Needed: 40,000 contacts a year, two for each robotic mower. Each carries charging current from a dock into the body.

- The contact lies on a plastic tongue, 28 mm wide and 3.8 mm thick, of a moulded holder. Distances run outward from the body's outer face: the tongue's root is at 20 mm, its end at 36.2 mm. The holder's wall at the root is 2.2 mm thick.
- The dock's springs touch the tongue's underside and its end, thousands of times.
- Inward, the contact passes a window 14 x 9 mm in the body's 3.2 mm wall and takes a standard 6.3 mm push-on receptacle.
- 20 V, 1.5 A. Rain, grass sap and fertiliser.
- It must not work loose when the receptacle is pulled off.

One strip can be both the dock's contact and the terminal, with no joint between them. It is stamped from 0.8 mm brass, because that is the thickness of a 6.3 mm tab, and brass bends and plates well. Nickel plating protects it from sap and rain. Where the dock's springs wear the nickel through, ammonia from fertiliser can crack brass that is still stressed from bending. So the strip is stress-relieved at 260 °C for an hour after bending, and plated only then.

The outer part is 24 mm wide, leaving 2 mm of plastic on each side of the tongue. It runs along the underside and turns up over the end with a 1 mm inner radius, so the dock's springs meet a round edge.

At 14 mm from the body the strip narrows to the 6.3 mm tab, which passes the window and ends 9 mm behind the outer face. Its section of 5 mm² carries 1.5 A at 0.3 A/mm². On a square end without a detent hole, a standard receptacle would start hard and wouldn't latch. So each face of the tab is bevelled by 0.2 mm over the last 1 mm, the corners are cut off by 0.8 mm, and a 1.8 mm hole lies 4.5 mm from the end; the 3.6 mm² left beside the hole carries 0.42 A/mm².

A 1.6 mm hole lies at 18.9 mm, in the middle of the holder's wall. Plastic moulded through it keys the strip against pulling.

CAD program (CadQuery, mm):

```python
"""Charging strip. Runs under the tongue (PRONG) and up round its tip. Its inner end is a 6.3 x 0.8 tab with the bevels and the detent hole of DIN 46244.
z = 0 is the body's outer face; z points outward and y up."""

import math
import cadquery as cq

DRAFT = 1.5
SKIRT_Z = 151
SKIRT_Y = 186
PRONG_Z = 188
PRONG_TIP = 222
PRONG_T = 3.8
STRIP_W = 24
STRIP_T = 0.8


def tan(angle):
    return math.tan(math.radians(angle))


PAD_Y = SKIRT_Y - (PRONG_Z - SKIRT_Z) * tan(DRAFT)
PRONG_ROOT = 20
PRONG_END = PRONG_TIP - PAD_Y - STRIP_T
STRIP_TAB, STRIP_SHOULDER = -9, 14  # the tab's end and its shoulder, from the body's outer face
STRIP_KEY, STRIP_KEY_AT = 1.6, PRONG_ROOT - 1.1  # the holder is moulded through this hole
BEVEL_L, BEVEL_DEEP, TAB_CORNER = 1, 0.2, 0.8  # the bevel on each face of the tab's end, and the cut at its corners
DETENT, DETENT_AT = 1.8, STRIP_TAB + 4.5  # the receptacle latches in this hole

half = PRONG_T / 2
strip = (
    cq.Workplane("YZ")
    .moveTo(-half - BEVEL_DEEP, STRIP_TAB)
    .lineTo(-half, STRIP_TAB + BEVEL_L)
    .lineTo(-half, PRONG_END - 1)
    .tangentArcPoint((-half + 1, PRONG_END), relative=False)
    .lineTo(half, PRONG_END)
    .lineTo(half, PRONG_END + STRIP_T)
    .lineTo(-half + 1, PRONG_END + STRIP_T)
    .tangentArcPoint((-half - STRIP_T, PRONG_END - 1), relative=False)
    .lineTo(-half - STRIP_T, STRIP_TAB + BEVEL_L)
    .lineTo(-half - STRIP_T + BEVEL_DEEP, STRIP_TAB)
    .close()
    .extrude(STRIP_W / 2, both=True)
)

beside_tab = (
    cq.Workplane("XY")
    .box(STRIP_W - 3.15, 10, STRIP_SHOULDER - STRIP_TAB + 1, centered=False)
    .translate((3.15, -5, STRIP_TAB - 1))
)
strip = strip.cut(beside_tab).cut(beside_tab.mirror("YZ"))
strip = strip.faces("<Z").edges("|Y").chamfer(TAB_CORNER)

holes = (
    cq.Workplane("XZ")
    .moveTo(0, STRIP_KEY_AT)
    .circle(STRIP_KEY / 2)
    .moveTo(0, DETENT_AT)
    .circle(DETENT / 2)
    .extrude(5)
)

result = strip.cut(holes)
```
